Two of these posts stand beside each drive chain of a small crawler, one on either side, 800 a year in all, and hold a sliding shoe that presses the chain's upper run down. Heights are from the pad the post stands on, which has an M4 thread 8 mm deep: a 3 mm rail with a 6.2 mm hole must rest at 7.5, a spring of 6.4 mm bore stands on the rail, and the lower run's top is at 18.5. An M4 × 30 screw, with 10.5 mm of its length inside the shoe, draws the shoe's underside down from 40.9 as the chain wears; the upper run, 6 mm high, lies under the shoe and must never touch the lower one, and the screw's pull, less the spring's push on the rail, lifts the post with up to 190 N.

One turned piece can do four jobs here: carry the rail, guide the spring, take the screw and stop the shoe. Stainless 303 cuts cleanly, which suits a small part with threads at both ends.

The foot is 8 mm in diameter up to 7.5 mm, where its shoulder carries the rail. Above that the post is 6 mm, free in the rail's hole and the spring. Its top, at 27.5 mm, is the stop: 27.5 − 6 − 18.5 leaves 3 mm between the chain's runs.

With the shoe on the stop, 30 − 10.5 = 19.5 mm of screw is in the post, so the thread is cut about 1 mm deeper. It leaves a 1 mm wall.

The M4 stud is 7 mm long. A 3 mm relief under the shoulder lets it seat flat, and there 190 N gives 27 MPa. A 1.2 mm slot across the top takes a screwdriver.

The model, in OpenSCAD:

```openscad
// Tensioner post. Stands on z = 0; it carries the chain rail, guides a spring and takes an adjusting screw.

$fn = 96;
eps = 0.01;

PITCH = [[2, 0.4], [2.5, 0.45], [3, 0.5], [4, 0.7], [5, 0.8]];
LEAD_IN = 0.5;
TUB_BOTTOM = -44;
FLOOR_T = 8.5;
FLOOR = TUB_BOTTOM + FLOOR_T;
PAD_H = 4;
PILLAR_FOOT = FLOOR + PAD_H;
PILLAR_TOP = -4;  // the posts' tops stop the shoe clear of the lower run
PILLAR_D = 6;
PILLAR_BASE = 8;
PILLAR_STUD = [4, 7];
PILLAR_RELIEF = [3, 1.2];  // diameter, width
PILLAR_TAP = [4, 19.5];
PILLAR_SLOT = [1.2, 1.5];  // width, depth
RAIL_Z = -24;

function thread_depth(tap) = tap[1] + 1.5 * lookup(tap[0], PITCH);
function drill_depth(tap) = tap[1] + 3 * lookup(tap[0], PITCH);

module bored(diameter, depth) {
    translate([0, 0, -depth])
        cylinder(d = diameter, h = depth + eps);
}

module tapped(tap) {
    bored(tap[0], thread_depth(tap));
    bored(tap[0] - lookup(tap[0], PITCH), drill_depth(tap));
}

PILLAR_L = PILLAR_TOP - PILLAR_FOOT;

// Half the section of the post, from [radius, z]
PILLAR_LOWER = [
    [0, -PILLAR_STUD[1]],
    [PILLAR_STUD[0] / 2 - LEAD_IN, -PILLAR_STUD[1]],
    [PILLAR_STUD[0] / 2, LEAD_IN - PILLAR_STUD[1]],
    [PILLAR_STUD[0] / 2, -PILLAR_RELIEF[1]],
    [PILLAR_RELIEF[0] / 2, -PILLAR_RELIEF[1]],
    [PILLAR_RELIEF[0] / 2, 0],
    [PILLAR_BASE / 2, 0]
];
PILLAR_UPPER = [
    [PILLAR_BASE / 2, RAIL_Z - PILLAR_FOOT],
    [PILLAR_D / 2, RAIL_Z - PILLAR_FOOT],
    [PILLAR_D / 2, PILLAR_L - 0.3],
    [PILLAR_D / 2 - 0.3, PILLAR_L],
    [0, PILLAR_L]
];

module post() {
    difference() {
        rotate_extrude()
            polygon(concat(PILLAR_LOWER, PILLAR_UPPER));
        translate([0, 0, PILLAR_L]) {
            tapped(PILLAR_TAP);
            translate([-PILLAR_BASE / 2, -PILLAR_SLOT[0] / 2, -PILLAR_SLOT[1]])
                cube([PILLAR_BASE, PILLAR_SLOT[0], PILLAR_SLOT[1] + eps]);
        }
    }
}

post();
```
